- When a microscope's stage docks at a wafer loader, two jaws guide its docking block sideways.
- Datum: the dock plate's top face, its outer edge and the docking centreline.
- Block: 55.8 mm wide, 1 to 17 mm above the plate. It enters level from the outer edge and stops 21 mm in.
- Sideways play: 0.1 mm each side.
- The plate ends 40 mm from the centreline. It has M3 threads 34 mm from the centreline, 5.5 and 27.5 mm in from the outer edge.
- A transfer arm sinks to 25.5 mm above the plate.
- Load: 20 N sideways at the block's top.
- One shape for both sides; 240 a year.

The jaw is a plain block of aluminium 6061, 33 mm long, 12 mm wide and 19 mm high, milled from bar. Centred on the threads 34 mm out, its inner face stands 28 mm from the centreline. The pair is therefore 56 mm apart and gives the block its 0.1 mm each side. The threads alone don't assure this: in its 3.4 mm holes each jaw can shift 0.2 mm either way, which leaves a gap of 55.6 to 56.4 mm, and at the least the block jams. So a 56 mm gauge, centred on the docking centreline, must stand between the jaws while their screws are tightened. The outer face ends flush with the plate.

At 19 mm it covers the docking block's full height and stays 6.5 mm under the arm. The 33 mm length guides the block all the way to its stop, 21 mm in, and spreads the screws 22 mm apart.

Sideways, 20 N at 17 mm makes 340 N·mm. With 6 mm from screw to edge, that pulls with 57 N on two M3 screws. Their heads sink into counterbores 3.5 mm deep. The upper inner edge has a 1.2 mm chamfer. That is no help to a block that enters level: it would meet a square upright edge at the jaw's end, and catch there if it came more than 0.1 mm off centre. So both upright edges of the inner face have a 2 mm chamfer, as either end may face outward. It leads in a block that comes up to 2.1 mm off centre, and at the stop 19 mm of the block still lie between the parallel faces. Turned half round, the same piece fits the other side.

The model, in OpenSCAD:

```openscad
// Dock jaw. x = 0, y = 0 is the jaw's own middle, with its inner face at -y;
// the dock plate's top face is at z = 213. Of DOCK_X only the length counts.

$fn = 96;

DOCK_X = [122, 155];
DOCK_Z = [213, 232];
JAW_W = 12;
JAW_EDGE = 1.2;
JAW_LEAD = 2;  // chamfer of the upright inner edges
JAW_HOLES = [-11, 11];

eps = 0.01;

// Side profile: y across, z up, with the top edge at -y chamfered
module jaw_profile() {
    polygon([
        [-JAW_W / 2, DOCK_Z[0]],
        [JAW_W / 2, DOCK_Z[0]],
        [JAW_W / 2, DOCK_Z[1]],
        [-JAW_W / 2 + JAW_EDGE, DOCK_Z[1]],
        [-JAW_W / 2, DOCK_Z[1] - JAW_EDGE]
    ]);
}

// Counterbored screw hole, down from the origin
module screw_hole() {
    translate([0, 0, -19 - eps])
        cylinder(d = 3.4, h = 19 + 2 * eps);
    translate([0, 0, -3.5])
        cylinder(d = 6.5, h = 3.5 + eps);
}

// Cuts the lead-in for the docking block at an upright edge through the origin
module lead_in() {
    cube([4 * JAW_LEAD, sqrt(2) * JAW_LEAD, 2 * (DOCK_Z[1] - DOCK_Z[0] + eps)], center = true);
}

module jaw() {
    difference() {
        rotate([90, 0, 90])
            linear_extrude(height = DOCK_X[1] - DOCK_X[0], center = true)
                jaw_profile();
        for (x = JAW_HOLES)
            translate([x, 0, DOCK_Z[1]])
                screw_hole();
        for (s = [-1, 1])
            translate([s * (DOCK_X[1] - DOCK_X[0]) / 2, -JAW_W / 2, DOCK_Z[0]])
                rotate([0, 0, s * 45])
                    lead_in();
    }
}

jaw();
```
